A sheet tray for hoses hangs beside a drill mast. Its front end needs a support, and the same support must anchor a safety trip rope. Datum: the mast's middle plane and rear end; x to the right, y forward, z up from the rail seat, in mm.

- Mast wall: x −125, flat from z −88 to −12, weldable.
- Tray: underside z −35, x −863 to −367, front edge at y 1710.
- Share of the tray's load: 250 N, shaken in travel.
- The rope comes from ahead at x −228, z −50, and ends at y 1815. Someone may pull it with 200 N.
- The drill's carriage runs along the mast: its guide blocks pass over x −262 to −155, down to z −30.
- Mud and water. 20 a year.

The rope's end lies ahead of the tray, so a straight arm under the tray would miss it. One bent tube with an eye for the rope does both jobs. It leaves the mast wall square at y 1800, passes the rope's end, turns through 90° beyond the tray's front edge, and runs back under the tray for 110 mm, where it is welded.

The tube is S355, 30 × 3. With 250 N at the far leg, 655 mm from the wall, its root sees 164 Nm over 1565 mm³, or 105 MPa, which leaves a factor of three for shaking. The axis lies at z −50, so the tube's top touches the tray's underside and the rope meets its middle.

A plain tube has nothing to hold the rope: a loop round it would slide sideways when someone pulls, and the stop switch might not trip. So an eye of 8 mm round bar, 20 mm inside, is welded by both ends to the tube's front at x −228, z −50. With 200 N in its middle, the bar sees at most 1.4 Nm over 50 mm³, or 28 MPa. The eye reaches 28 mm ahead of the tube, so the rope's designer is asked to end the rope at y 1843 instead of y 1815. The eye lies level, with its top at z −46: upright, it would reach z −32, and the carriage's guide blocks pass at z −30. An open rear end, at y 1600, would let in mud and water, which would rust the tube from within; a disc of 28 × 3, welded on all round, closes it.

The tube has a single bend of 90 radius, three times the diameter, which a common bending tool makes without flattening the tube.

The part in CadQuery (millimetres):

```python
"""Tray pipe. x and y run from the mast's datum; z = 0 is the tube's axis, 50 below the rail seat."""

import cadquery as cq

MAST_W = 250
TRAY_X = -615
TRAY_Y = (-50, 1710)
ROPE_X = -228

TRAY_PIPE = [(TRAY_X - 165, TRAY_Y[1] - 110), (TRAY_X - 165, TRAY_Y[1] + 90), (-MAST_W / 2, TRAY_Y[1] + 90)]
PIPE_FRONT = TRAY_PIPE[-1][1] + 15

path = (
    cq.Workplane("XY")
    .moveTo(*TRAY_PIPE[0])
    .lineTo(TRAY_PIPE[1][0], TRAY_PIPE[1][1] - 90)
    .tangentArcPoint((90, 90))
    .lineTo(*TRAY_PIPE[2])
)
# The rope's eye is 20 wide and deep inside; its ends sink 1 into the tube's front, for the weld
eye = (
    cq.Workplane("XY")
    .moveTo(ROPE_X - 14, PIPE_FRONT - 1)
    .lineTo(ROPE_X - 14, PIPE_FRONT + 12)
    .tangentArcPoint((12, 12))
    .lineTo(ROPE_X + 2, PIPE_FRONT + 24)
    .tangentArcPoint((12, -12))
    .lineTo(ROPE_X + 14, PIPE_FRONT - 1)
)

pipe = cq.Workplane("XZ", origin=(*TRAY_PIPE[0], 0)).circle(15).circle(12).sweep(path)
# the disc that closes the rear end
disc = cq.Workplane("XZ", origin=(*TRAY_PIPE[0], 0)).circle(14).extrude(3)
rope_eye = cq.Workplane("XZ", origin=(ROPE_X - 14, PIPE_FRONT - 1, 0)).circle(4).sweep(eye)

result = pipe.union(disc).union(rope_eye)
```
